- Carries a small robot arm on a hollow pedestal, which is welded to a production line's frame.
- Datum: centre of the upper face.
- Robot foot: 222 mm square and 14 mm thick, held by four M10 × 25 screws at (±93, ±93) and placed by two 6 mm dowels at (−103, ±65).
- Below: four upright steel walls, 5 mm thick, form a box 310 mm square outside.
- Two grease plugs at (±6, 0), 82 mm up inside the robot, must be reached with a key from inside the box.
- Loads: 35 kg of weight, up to 640 N m of tilt if the shoulder runs into its stop, and up to 420 N m of twist if the waist does.
- Oil mist; people touch the upper edge.
- The line leaves a 350 mm square.
- 800 a year.

The robot's screws set the thickness. An M10 × 25 passes the 14 mm foot and leaves 11 mm for the thread, so a 12 mm plate takes all of it and no tip stands out below. Tilt loads the screws lightly: 640 / (2 × 0.186) = 1.7 kN each.

S235 welds readily to the walls. The plate is laser cut to 310 mm square, flush with the walls' outer faces, with an 80 mm hole in the middle for reaching the grease plugs. The laser leaves neither threads nor dowel fits, so the four M10 holes are drilled and tapped and the two 6 mm holes reamed, all right through. A mill breaks the upper edge by 0.4 mm for the hands. It breaks both edges of the 80 mm hole by 0.4 mm too, the lower one with the plate turned over: the laser leaves them sharp, and the hand that turns the key from inside the box meets the lower one, and the upper one as well if it reaches through with a short key. Paint follows the welding, which would burn it.

CAD program (FreeCAD, mm):

```python
"""Pedestal top. The origin is the centre of its lower face; the upper face, the brief's datum, is at z = 12."""

import FreeCAD as App
import Part
from FreeCAD import Vector

EDGE_BREAK = 0.4  # on cut edges that a hand meets
PEDESTAL = 310
PEDESTAL_TOP = 12
PEDESTAL_CORNER = 1
SERVICE_HOLE = 80
FOOT_BOLTS = 186
FOOT_DOWELS = [(-103, 65), (-103, -65)]


def drill(d, spots):
    """Cylinders for through holes of diameter d."""
    return [Part.makeCylinder(d / 2, PEDESTAL_TOP + 2, Vector(x, y, -1)) for x, y in spots]


FOOT_HOLES = [(x * FOOT_BOLTS / 2, y * FOOT_BOLTS / 2) for x in (-1, 1) for y in (-1, 1)]

top = Part.makeBox(PEDESTAL, PEDESTAL, PEDESTAL_TOP, Vector(-PEDESTAL / 2, -PEDESTAL / 2, 0))
corners = [e for e in top.Edges if abs(e.CenterOfMass.z - PEDESTAL_TOP / 2) < 0.001]
top = top.makeFillet(PEDESTAL_CORNER, corners)
top = top.makeChamfer(EDGE_BREAK, [e for e in top.Edges if e.BoundBox.ZMin > PEDESTAL_TOP - 0.001])
top = top.cut(drill(SERVICE_HOLE, [(0, 0)])[0])

# edge of the service hole
rims = [e for e in top.Edges if isinstance(e.Curve, Part.Circle) and abs(e.Curve.Radius - SERVICE_HOLE / 2) < 0.001]
top = top.makeChamfer(EDGE_BREAK, rims)

# robot bolts and robot dowels
for hole in drill(10, FOOT_HOLES) + drill(6, FOOT_DOWELS):
    top = top.cut(hole)

result = top
Part.show(result)
```
